Behind a robot's elbow three servo motors stand side by side, with their plugs on their rear ends. We need one box that covers all the plugs and takes in the cable harness. Datum: the forearm's axis, in the plane of the motors' rear ends; y left, z up.

Motor centres: y 0, z 35 and y ±52, z -30. Each needs a 34 mm opening for its plugs and has two M4 threads 25 mm either side of its centre, on a level line for the lower two and on one that rises to the left at 45° for the upper. The harness enters from the front through an M32 gland at y 34, z -121, and a valve cable leaves through an M12 gland at y -37, z 12.

Plugs and wire bends take about 40 mm. An earth screw is needed inside. A separate lid closes the rear. IP54, 1,500 a year.

The outline follows what it covers: a lobe round each motor, and a leg that runs down to the harness gland. That shape, at this volume, suits a sand casting, and aluminium keeps the weight behind the elbow low. It is cast rim down over a core, and both faces are milled for sealing.

The box is 45 mm deep. Its floor takes 5 mm, which leaves 40 mm for plugs and wire bends. The walls are about 4.7 mm thick. Two screws go from inside into each motor's rear, so the box needs no bracket of its own.

Four posts, 7 mm in radius at the floor, stand in the room and take the lid's M4 screws, in threads 10 mm deep. The earth screw's place in the floor is kept free of paint.

The model, in CadQuery:

```python
"""Connection box.

x points forward, y left and z up. The origin lies on the elbow's axis: 135 mm below the forearm's axis, and 143 mm ahead of the motors' rear ends.
"""

import math
import cadquery as cq


def polar(r, angle, about=(0, 0)):
    return about[0] + r * math.cos(math.radians(angle)), about[1] + r * math.sin(math.radians(angle))


def circle_of(count, d, about=(0, 0), first=0):
    return [polar(d / 2, first + 360 * k / count, about) for k in range(count)]


def heading(a, b):
    return math.degrees(math.atan2(b[1] - a[1], b[0] - a[0]))


def centres(stage):
    return stage[0] * (stage[1] + stage[2]) / 2


ELBOW_RISE = 135
TUBE_AXIS = (0, ELBOW_RISE)
DRAFT = 1.5
CUP_THREAD, PIPE_THREAD = 9.73, 20.96  # G1/8 and G1/2, ISO 228
PITCH = {3: 0.5, 4: 0.7, 5: 0.8, 6: 1, 8: 1.25, 10: 1.5, 12: 1.75, 14: 1.5, 20: 1.5, CUP_THREAD: 0.907, PIPE_THREAD: 1.814}  # M14 and M20 are fine threads of ports
CLEAR = {3: 3.4, 4: 4.5, 5: 5.5, 6: 6.6, 8: 9, 10: 11, 12: 13.5}
TILT_FIRST = (1, 12, 108, 0.4)
CASE_BACK = 12
MOTOR_4 = (0, ELBOW_RISE + 35)
MOTOR_5, MOTOR_6 = (polar(centres(TILT_FIRST), a, TUBE_AXIS) for a in (-30, 210))
WRIST_MOTOR = dict(body=68, long=155, pilot=40, nose=3, pcd=86, flange=8, shaft=18, socket=12, screw=5)
WRIST_MOTORS = ((MOTOR_4, 45), (MOTOR_5, 0), (MOTOR_6, 0))  # place and clocking
BOX_FRONT = CASE_BACK - WRIST_MOTOR["long"]
BOX_BACK = -188
BOX_GLAND, BOX_LEG, VALVE_GLAND, BOX_EARTH = (34, 14), (40, -2), (-37, 147), (0, 112)
BOX_SCREWS = [p for at, turn in WRIST_MOTORS for p in circle_of(2, 50, at, turn)]
LID_SCREWS = [(0, 199), (-79, 92), (79, 92), (40, -30)]


def belt(plane, circles):
    """The outline of a belt laid anticlockwise round circles (u, v, radius); one of negative radius presses it in."""
    following = circles[1:] + circles[:1]
    ways = [heading(p, q) - math.degrees(math.acos((p[2] - q[2]) / math.dist(p[:2], q[:2]))) for p, q in zip(circles, following)]
    outline = plane.moveTo(*polar(circles[0][2], ways[-1], circles[0]))
    for p, q, on, off in zip(circles, following, ways[-1:] + ways, ways):
        wrap = (off - on) % 360 - 360 * (p[2] < 0)
        outline = outline.threePointArc(polar(p[2], on + wrap / 2, p), polar(p[2], on + wrap, p))
        outline = outline.lineTo(*polar(q[2], off, q))
    return outline.close()


def pad(circles, a, b, edge):
    """A drafted extrusion of a belt's outline, with its far edge rounded."""
    plane = cq.Workplane("YZ", origin=(a, 0, 0))
    return belt(plane, circles).extrude(b - a, taper=DRAFT).faces(">X").edges().fillet(edge)


def boss(spots, d, a, b):
    return cq.Workplane("YZ", origin=(a, 0, 0)).pushPoints(spots).circle(d / 2).extrude(b - a)


def box_outline(inset=0):
    return [(u, v, r - inset) for u, v, r in [(*BOX_LEG, 37), (*MOTOR_5, 38), (*MOTOR_4, 37), (*MOTOR_6, 38), (-14, 51, -16)]]


def connection_box_room():
    room = pad(box_outline(4.5), BOX_BACK - 6, BOX_FRONT - 5, edge=2)
    long = BOX_FRONT - (BOX_BACK - 8)
    for u, v in LID_SCREWS:
        post = cq.Solid.makeCone(
            7, 7 - long * math.tan(math.radians(DRAFT)), long, cq.Vector(BOX_FRONT, u, v), cq.Vector(-1, 0, 0)
        )
        room = room.cut(cq.Workplane(obj=post))
    return room


def make_connection_box():
    return (
        pad(box_outline(), BOX_BACK, BOX_FRONT, edge=3)
        .cut(connection_box_room())
        .cut(boss([MOTOR_4, MOTOR_5, MOTOR_6], 34, BOX_FRONT, BOX_FRONT - 5))
        .cut(boss([BOX_GLAND], 32.5, BOX_FRONT, BOX_FRONT - 5))
        .cut(boss([VALVE_GLAND], 12.5, BOX_FRONT, BOX_FRONT - 5))
        .cut(boss(BOX_SCREWS, CLEAR[4], BOX_FRONT, BOX_FRONT - 5))
        .cut(boss([BOX_EARTH], 4, BOX_FRONT, BOX_FRONT - 5))  # kept free of paint
        # blind threads; the tap drill goes three pitches further
        .cut(boss(LID_SCREWS, 4, BOX_BACK, BOX_BACK + 10))
        .cut(boss(LID_SCREWS, 4 - PITCH[4], BOX_BACK, BOX_BACK + 10 + 3 * PITCH[4]))
    )


result = make_connection_box()
```
